Coolant drips on a drawer full of electrics, and a raised frame round its opening has to meet the lid's seal. The frame stands on a flat 2 mm steel ledge that drains outward; the lid's inner face is 20 mm above that ledge and carries soft foam, 12 mm wide and 8 mm thick, whose middle line is a rectangle of 613 × 592 mm, to be pressed in by 3 mm. There is no load but the foam's pressure, and the yearly number is 40.

The height is the gap less the foam plus the squeeze: 20 - 8 + 3 = 15 mm. Coolant that gets under the lid's edge would have to climb that far, and runs off the ledge first.

I bend the frame from flat steel bar, 15 × 2 mm, standing on edge. Turning the ledge's own sheet up would leave four open corners to weld and dress under the seal; a bent bar has none. The corners have a radius of 10 mm on the middle line, gentle enough for the foam to follow.

The ends meet in the middle of the front with a gap of 0.5 mm, which is closed by a weld on a straight run that is easy to dress level. The 2 mm edge lies in the middle of the 12 mm foam, so 5 mm either way is left for error. It is welded tight to the ledge and powder-coated with it.

The model, in build123d:

```python
"""Lid collar. Flat bar on edge, welded tight on the ledge; its ends are welded together in the middle of the front.

The origin is the middle of the drawer box's lower front edge, with y to the rear; the ledge's top lies at z = 182.5.
"""

from build123d import *

SIDES = (-1, 1)
CUT = Mode.SUBTRACT
DRAWER_X = 323
DRAWER_L = 620
DRAWER_H = 204
DRAWER_T = 1.5
LID_Z = DRAWER_H - DRAWER_T
LID_EDGES = (9 - DRAWER_X, DRAWER_X - 4, 4, DRAWER_L - 4)
GASKET_GAP = 5
GASKET_INSET = 10
COLLAR_T, COLLAR_H, COLLAR_R, COLLAR_SEAM = 2, 15, 10, 0.5
COLLAR_EDGES = [edge - s * GASKET_INSET for edge, s in zip(LID_EDGES, 2 * SIDES)]
LEDGE_TOP = LID_Z - GASKET_GAP - COLLAR_H


def block(x0, x1, y0, y1, z0, z1, mode=Mode.ADD):
    with Locations((x0, y0, z0)):
        Box(x1 - x0, y1 - y0, z1 - z0, align=Align.MIN, mode=mode)


def pad(outline, z0, z1, corner=0, place=Location(), mode=Mode.ADD):
    """A polygon, extruded; corner rounds all its corners."""
    with BuildSketch(Plane(place * Pos(0, 0, z0))) as sketch:
        Polygon(*outline, align=None)
        if corner:
            fillet(sketch.vertices(), corner)
    extrude(sketch.sketch, z1 - z0, dir=Plane(place).z_dir, mode=mode)


def rectangle(x0, x1, y0, y1):
    return [(x0, y0), (x1, y0), (x1, y1), (x0, y1)]


def round_the_collar(width, z0, z1):
    """A frame of that width on the collar's middle line."""
    for grow, mode in ((width / 2, Mode.ADD), (-width / 2, CUT)):
        pad(rectangle(*[edge + s * grow for edge, s in zip(COLLAR_EDGES, 2 * SIDES)]), z0, z1, COLLAR_R + grow, mode=mode)


with BuildPart() as part:
    round_the_collar(COLLAR_T, LEDGE_TOP, LEDGE_TOP + COLLAR_H)
    block(-COLLAR_SEAM / 2, COLLAR_SEAM / 2, 0, DRAWER_L / 2, LEDGE_TOP, LID_Z, CUT)

result = part.part
```
